A warehouse robot needs a bumper band round each end of its floor, 2,000 a year, that stands kicks and knocks from trolleys. Measured from the robot's centre and the ground, its outer face follows a 535 mm radius at the end and runs into flat sides 415 mm out, stopping 92 mm ahead of the centre against a removable sill. A 4 mm steel floor plate, 25 to 29 mm up, is trimmed to fit inside it. A glued safety strip, 14 mm high, sits on the bow 51 mm up, with an 8 mm lead grommet at its middle. The end cover stands over the band at 76 mm. On each side a cover skirt hangs flush down to 48 mm, with a 1 mm seam to the band; its end lies 211 mm ahead of the centre at the bottom, leans 20° forward and has a 21 mm corner.

The band has to be welded to a steel floor plate and shrug off knocks, so I make it from 4 mm S355. Its whole outline is cut flat by laser: 51 mm high, from the floor plate's underside to the end cover, and only 22 mm high where the skirts hang. A 10 mm hole passes the strip's grommet.

The bow is rolled first, to 535 mm, while the ends are still straight and can lie on the rolls, which couldn't reach close to a finished bend. Two brake bends of 41.5° then turn the ends into the flat sides, with 4 mm inside radius, equal to the thickness. They are made on a horizontal press brake, where the bowed bar swings clear of the ram. Between bow and bend I leave some 19 mm straight, so that the brake has flat metal to hold. One shape serves both ends of the robot, turned half round.

The part in build123d (millimetres):

```python
"""Rim. Half the lower rim: flat bar, bent at the corners and rolled between them."""

from math import cos, radians, sin, tan
from build123d import *

WIDTH = 830
CLEARANCE = 25
RIM_R, RIM_TOP, RIM_T, RIM_ARC = 535, 76, 4, 48.5
APRON_Z, APRON_X, APRON_LEAN, APRON_R = 47, 222, 20, 22  # notch for a side skirt: bottom, half length at the band's top, lean of its ends, corners
EDGE_Z = 51
SILL_X = 92
SIDES = (1, -1)


def polar(r, angle, centre=(0, 0)):
    return centre[0] + r * cos(radians(angle)), centre[1] + r * sin(radians(angle))


def slope(angle):
    return tan(radians(angle))


def apron_x(z):
    return APRON_X + (z - RIM_TOP) * slope(APRON_LEAN)


def apron_outline(gap):
    """The notch for a side skirt as seen from the side; shrunk by the gap, it is the skirt."""
    low = APRON_Z + gap
    with BuildSketch() as s:
        Polygon((gap - apron_x(low), low), (apron_x(low) - gap, low), (apron_x(320) - gap, 320), (gap - apron_x(320), 320), align=None)
        fillet(s.vertices().group_by(Axis.Y)[0], APRON_R - gap)
    return s.sketch


def rim_outline(inset):
    """The robot's plan at the rim: two arcs that run out straight into the sides."""
    r, y = RIM_R - inset, WIDTH / 2 - inset
    x0, y0 = polar(r, RIM_ARC)
    x1 = x0 - (y - y0) * slope(RIM_ARC)
    with BuildSketch() as s:
        with BuildLine():
            for k in SIDES:
                ThreePointArc((k * x0, -k * y0), (k * r, 0), (k * x0, k * y0))
                Polyline((k * x0, k * y0), (k * x1, k * y), (-k * x1, k * y), (-k * x0, k * y0))
        make_face()
        fillet([v for v in s.vertices() if abs(v.Y) > y - 0.1], 2 * RIM_T - inset)
    return s.sketch


EDGE_LEAD = Pos(RIM_R, 0, EDGE_Z) * Rot(0, -90, 0)

with BuildPart() as p:
    with BuildSketch(Plane.XY.offset(CLEARANCE)):
        add(rim_outline(0))
        add(rim_outline(RIM_T), mode=Mode.SUBTRACT)
    extrude(amount=RIM_TOP - CLEARANCE)
    split(bisect_by=Plane.YZ.offset(SILL_X))
    extrude(Plane.XZ * apron_outline(0), amount=WIDTH, both=True, mode=Mode.SUBTRACT)
    with Locations(EDGE_LEAD):
        Cylinder(5, 20, mode=Mode.SUBTRACT)  # for the contact edge's lead

result = p.part
```
